- Carries the junction block where a robot's harness ends, under the elbow's cover.
- Seat: a flat, machined aluminium face, 54 mm in radius about the elbow axis (datum), which may be tapped. The harness comes out of its middle through a 39 mm rubber insert that must stay free.
- Block: 40 mm along the axis, 62 wide, 57 deep. Its back is parallel to the axis and 44.5 mm from it, so that its sockets stand over the insert. The back has two M4 threads 28 mm apart, 8 mm beyond the block's middle as seen from the seat.
- Leave at least 75 mm between seat and block for plugs and lines.
- Load: half a kilogram with plugs; about 40 N in a crash stop, from any side.
- Dry. 1,500 a year.

The block has to hang beside the harness and well above the seat, so the simplest support is an angle: a foot on the seat and one long leg behind the block. It is laser-cut from 3 mm galvanised sheet, bent once and tumbled.

The leg is 121.5 mm high and puts the block's middle at 104 mm, which leaves 84 mm below it for the plugs. The strip is 44 mm wide. At that width the outer corners of the bend lie 52 mm from the axis, still on the 54 mm face. The foot points toward the harness and ends 24 mm from the axis, 4.5 mm short of the rubber insert.

A crash pulls 40 N at 104 mm, about 4.2 N m. At the foot's two 4.5 mm holes the section is 35 × 3 mm, or 52 mm³, so the stress is about 80 MPa, which the sheet carries. Two M4 screws, 24 mm apart, hold the foot.

The part in build123d (millimetres):

```python
"""Distributor bracket; the distributor is the junction block.

The seat is Z = 0 and the leg's middle plane X = 0; the elbow axis runs parallel to Z at X = -46, Y = 0.
BRACKET_AT and DISTRIBUTOR_AT are places in the elbow, where that axis is Y and the seat lies at Y = -46.
"""

from collections import namedtuple
from build123d import *

WAYS = {"+X": (1, 0, 0), "-X": (-1, 0, 0), "+Y": (0, 1, 0), "-Y": (0, -1, 0), "+Z": (0, 0, 1), "-Z": (0, 0, -1)}
FLIP = Rot(180, 0, 0)
Bolts = namedtuple("Bolts", "name spots size grip length head", defaults=["ISO4762"])  # spots lie on the tapped face and look toward the heads


def spot(way, x=0, y=0, z=0):
    """A place on a face that looks the given way."""
    return Plane((x, y, z), (0, 1, 0) if "X" in way else (1, 0, 0), WAYS[way]).location


def lift(height):
    return Pos(0, 0, height)


CLEARANCE = {3: 3.4, 4: 4.5, 5: 5.5, 6: 6.6, 8: 9, 10: 11, 12: 13.5}
BOSS_Y = -46
BRACKET_AT, BRACKET_WIDE, BRACKET_SHEET = spot("+Y", -46, BOSS_Y, 0) * Rot(0, 0, 180), 44, 3
BRACKET = [(-22, 0), (0, 0), (0, 120)]
DISTRIBUTOR_Y = 58
DISTRIBUTOR_AT = spot("+X", BRACKET_AT.position.X + BRACKET_SHEET / 2, DISTRIBUTOR_Y)
BRACKET_BOLTS = Bolts("bracket screws", [BRACKET_AT * Pos(-13, y) for y in (-12, 12)], 4, BRACKET_SHEET, 10)
DISTRIBUTOR_BOLTS = Bolts("distributor screws", [Pos(8, y) * FLIP for y in (-14, 14)], 4, BRACKET_SHEET, 12)


def moved(bolts, place):
    return bolts._replace(spots=[place * s for s in bolts.spots])


def holes(spots, d, depth):
    """Plain holes in a bought part, a moulding or a cut sheet."""
    add([s * lift(-depth) * Solid.make_cylinder(d / 2, depth) for s in spots], mode=Mode.SUBTRACT)


def folded(path, width, thickness):
    """A strip bent square along its middle line, with an inner radius of one thickness; it lies on z = 0."""
    with BuildSketch(Plane.XZ) as side:
        with BuildLine():
            FilletPolyline(*[(u, v + thickness / 2) for u, v in path], radius=1.5 * thickness)
        trace(line_width=thickness)
    extrude(side.sketch, amount=width / 2, both=True)


with BuildPart() as bracket:
    folded(BRACKET, BRACKET_WIDE, BRACKET_SHEET)
    holes([BRACKET_AT.inverse() * s * lift(BRACKET_SHEET) for s in BRACKET_BOLTS.spots + moved(DISTRIBUTOR_BOLTS, DISTRIBUTOR_AT).spots], CLEARANCE[4], BRACKET_SHEET)

result = bracket.part
```
